A welding positioner carries each end of its work table on a hollow wing that sticks out from a beam. I need the plate that closes the wing above and below, two to a wing, 960 a year. Measure from the corner where the beam's side meets the back of the wing's bearing plate. The flange is welded to both. A front plate runs parallel to the bearing plate with its outer face 169 mm away, and an end plate closes the wing with its outer face 662 mm from the beam. Both fit between the two flanges, whose outer faces are 280 mm apart. A cover and its screw heads stand 8.3 mm out from the front plate and need shelter from spatter. The table's axis is 510 mm from the beam. It puts 3.4 kN down on the wing and up to 3.9 kN m of drive torque about itself.

Weight and torque add up at the beam: 3.4 x 0.51 + 3.9 = 5.6 kN m. The two flanges take that as a pull and a push. In 10 mm plate their middles are 270 mm apart, so each carries 21 kN over 184 x 10 mm, about 11 MPa. Strength isn't the limit, and 10 mm gives a stiff wing with solid edges to weld against.

It's a plain S355 rectangle, 667 x 184 mm, laser-cut and painted with the finished frame. The two overhangs are the real choices. It runs 5 mm past the end plate, which leaves a ledge for the fillet. It runs 15 mm past the front plate, so the weld has room and the lip stands out beyond the cover and its screw heads. With no holes and square corners, one plate fits top and bottom of every wing.

The part in CadQuery (millimetres):

```python
"""Wing flange. x runs outward from the table's axis; the corner of beam and bearing plate is at x = -510, y = -20, and the front plate lies toward -y."""

import cadquery as cq

WING_REACH = 510
WING_TIP = 157
WING_T = 10
EDGE_Y = 1115
CHEEK_Y = 906
CHEEK_T = 25
SEAT_SINK = 5
SEAT_Y = CHEEK_Y + SEAT_SINK  # y counts from here, toward the table: a seat machined 5 mm deep into the bearing plate's table side
CHEEK_BACK = SEAT_SINK - CHEEK_T
WING_EDGE = SEAT_Y - EDGE_Y

result = (
    cq.Workplane("XY", origin=(-WING_REACH, WING_EDGE, 0))
    .box(WING_REACH + WING_TIP, CHEEK_BACK - WING_EDGE, WING_T, centered=False)
)
```
